Six springs push this moving plate against a brake disc, and a magnet pulls it back by 0.25 mm. That is its whole travel until the lining wears, when it reaches 0.5 mm.

Angles are taken from the middle of a cable duct. The magnet's inner pole runs from 57 to 78 mm diameter, its outer pole from 108 to 140 mm. The springs, 194 N each, press on a 124 mm circle at 30° and every 60°. On the other side the lining covers 90 to 112 mm. Three fixed spacers, 10 mm across, stand on the 124 mm circle at 60° and every 120°; they guide the plate and take its 17.5 N m. A hub neck of 50 mm turns in the middle. The duct's socket, 12 x 38 mm, sits at radius 67.5.

Spacer length will be ground to suit your plate. Room: 150 mm across, 9 mm thick. 120 °C, dry. 1,500 a year.

The plate is both a friction face and part of the magnet's circuit, so it is steel: S355, laser-cut, then ground flat on both faces because the gap is only 0.25 mm.

Its 140 mm outside and 57 mm bore match the magnet's poles, and the bore clears the hub by 3.5 mm. At 7.6 mm thick, the section that flux crosses at the inner pole's edge is π x 78 x 7.6 = 1,860 mm², against 2,230 mm² of pole. A much thinner plate would choke it.

Three slots, 10.6 mm wide and open to the rim, slide on the spacers with 0.3 mm a side. Each takes 17.5 / 0.062 / 3 = 94 N. The slots end at a radius of 56.7 mm, just outside the lining. A 41 mm notch, starting 60 mm from the axis, clears the socket.

The part in FreeCAD (millimetres):

```python
"""Brake armature. Slides on the three spacers, which take its share of the torque"""

import FreeCAD as App
import Part
from FreeCAD import Vector

DUCT_R = 67.5
DUCT_T = 12
DUCT_CORNER = 3
SOCKET_W = 38
SOCKET_ROOM = 1.5
WINDOW = (DUCT_T + 2 * SOCKET_ROOM, SOCKET_W + 2 * SOCKET_ROOM, DUCT_CORNER + SOCKET_ROOM)
BRAKE_NOTCH_R = 5.5
BRAKE_D = 140
BRAKE_BORE = 57
ARMATURE_T = 7.6
BRAKE_PCD = 124
SPACER_D = 10
SPACER_PLAY = 0.6
SPACER_ANGLE = 60

BRAKE_NOTCH_X = DUCT_R - WINDOW[0] / 2


def brake_notch():
    notch = Part.makeBox(WINDOW[1], WINDOW[1], ARMATURE_T, Vector(BRAKE_NOTCH_X, -WINDOW[1] / 2, 0))
    corners = [e for e in notch.Edges if e.BoundBox.ZLength > ARMATURE_T / 2]
    return notch.makeFillet(BRAKE_NOTCH_R, corners)


def spacer_slot(angle):
    """Round at the spacer, open at the rim"""
    r = (SPACER_D + SPACER_PLAY) / 2
    x0 = BRAKE_PCD / 2
    x1 = x0 + SPACER_D
    end = Part.Arc(Vector(x0, r, 0), Vector(x0 - r, 0, 0), Vector(x0, -r, 0)).toShape()
    sides = Part.makePolygon([Vector(x0, -r, 0), Vector(x1, -r, 0), Vector(x1, r, 0), Vector(x0, r, 0)])
    slot = Part.Face(Part.Wire([end] + sides.Edges)).extrude(Vector(0, 0, ARMATURE_T))
    return slot.rotated(Vector(0, 0, 0), Vector(0, 0, 1), angle)


armature = Part.makeCylinder(BRAKE_D / 2, ARMATURE_T)
armature = armature.cut(Part.makeCylinder(BRAKE_BORE / 2, ARMATURE_T))
armature = armature.cut(brake_notch())
for k in range(3):
    armature = armature.cut(spacer_slot(SPACER_ANGLE + 120 * k))

result = armature
Part.show(result)
```
